The rotor core of a small 12 V motor needs insulation between its steel and the windings. One piece goes on each end, 600,000 a year in all.

Take the core's end face as datum. The core is 6 mm high, with a 6 mm hub and three arms 3.8 mm wide. Their pole shoes run from radius 10.4 to 11.8 mm over 106 degrees. It spins inside a 24.4 mm bore.

Coils are wound tightly round the arms, up to 2.4 mm above the insulation, and mustn't slip toward the shaft or the shoes. The commutator's foot, 4.4 mm across, stands on the core inside the insulator. Its key, 0.8 mm wide, reaches radius 2.5 mm along one arm and must be held in line with it. From 2 to 3.2 mm above the core, the commutator's hub widens to 5.2 mm across. A ring lies 3.2 mm above the core. At 2.8 mm, three legs 1 mm wide run out midway between the arms.

One moulding covers the end face, lines the slots and holds the coils in place. PA6 is tough enough for thin walls under winding tension.

The plate and the skirts are 0.6 mm thick. The skirts go 2.85 mm down the slots with 0.06 mm of play on the steel. Two facing pieces leave 0.3 mm between them, so a stack on the low side still lets both plates seat. The plate ends at radius 11.1 mm, 0.7 mm inside the core's edge, and so stays out of the air gap.

Flanges stand 2.5 mm above the plate, just over the coil's height, at the shoes and round the hub. Their tops are 3.1 mm above the core, under the ring. The inner ones span 40 degrees either side of each arm and leave room for the legs.

The centre hole is 4.6 mm, with a slot 0.92 mm wide for the key. The skirts hold the plate to the arms, so the slot also clocks the commutator.

The part in OpenSCAD (millimetres):

```openscad
// Insulator. Lies on one end of the core: skirts line the slots, flanges keep the coils.

$fn = 180;
eps = 0.01;

MAGNET_BORE = 24.4;
AIR_GAP = 0.4;
CORE_D = MAGNET_BORE - 2 * AIR_GAP;
// an arm carries 36 uWb at 1.6 T
CORE_HUB_D = 6;
ARM_W = 3.8;
SHOE_R = 10.4;
SHOE_ANGLE = 106;
LINER_T = 0.6;
LINER_PLAY = 0.06;
LINER_SKIRT = 2.85;
LINER_BORE = 4.6;
LINER_R = 11.1;
LINER_FLANGE = 2.5;
LINER_FLANGE_ANGLE = 25;
LINER_COLLAR_R = 2.7;
LINER_COLLAR_ANGLE = 40;
HUB_KEY_W = 0.8;
HUB_KEY_R = 2.5;

grow = LINER_PLAY + LINER_T;

function polar(radius, angle) = [radius * cos(angle), radius * sin(angle)];

module sector(inner, outer, start, end) {
    polygon(concat(
        [for (a = [start:1:end]) polar(outer, a)],
        [for (a = [end:-1:start]) polar(inner, a)]
    ));
}

module three_times() {
    for (a = [0, 120, 240]) rotate(a) children();
}

// Hub and three arms
module spokes(grow = 0) {
    circle(CORE_HUB_D / 2 + grow);
    three_times()
        translate([0, -ARM_W / 2 - grow])
            square([SHOE_R + 0.5, ARM_W + 2 * grow]);
}

// Hub, three arms and their pole shoes; grow widens the faces that bound the slots.
module core_outline(grow = 0) {
    spokes(grow);
    three_times()
        sector(SHOE_R - grow, CORE_D / 2, -SHOE_ANGLE / 2, SHOE_ANGLE / 2);
}

module plate() {
    linear_extrude(LINER_T)
        intersection() {
            core_outline(grow);
            circle(LINER_R);
        }
}

module skirts() {
    translate([0, 0, -LINER_SKIRT])
        linear_extrude(LINER_SKIRT)
            difference() {
                intersection() {
                    core_outline(grow);
                    circle(SHOE_R - LINER_PLAY);
                }
                spokes(LINER_PLAY);
            }
}

module flanges() {
    translate([0, 0, LINER_T])
        linear_extrude(LINER_FLANGE)
            three_times() {
                sector(LINER_COLLAR_R, LINER_COLLAR_R + LINER_T, -LINER_COLLAR_ANGLE, LINER_COLLAR_ANGLE);
                sector(SHOE_R - grow, SHOE_R, -LINER_FLANGE_ANGLE, LINER_FLANGE_ANGLE);
            }
}

module keyed_bore() {
    translate([0, 0, -eps])
        linear_extrude(LINER_T + 2 * eps) {
            circle(LINER_BORE / 2);
            translate([0, -HUB_KEY_W / 2 - LINER_PLAY])
                square([HUB_KEY_R + 2 * LINER_PLAY, HUB_KEY_W + 2 * LINER_PLAY]);
        }
}

difference() {
    union() {
        plate();
        skirts();
        flanges();
    }
    keyed_bore();
}
```
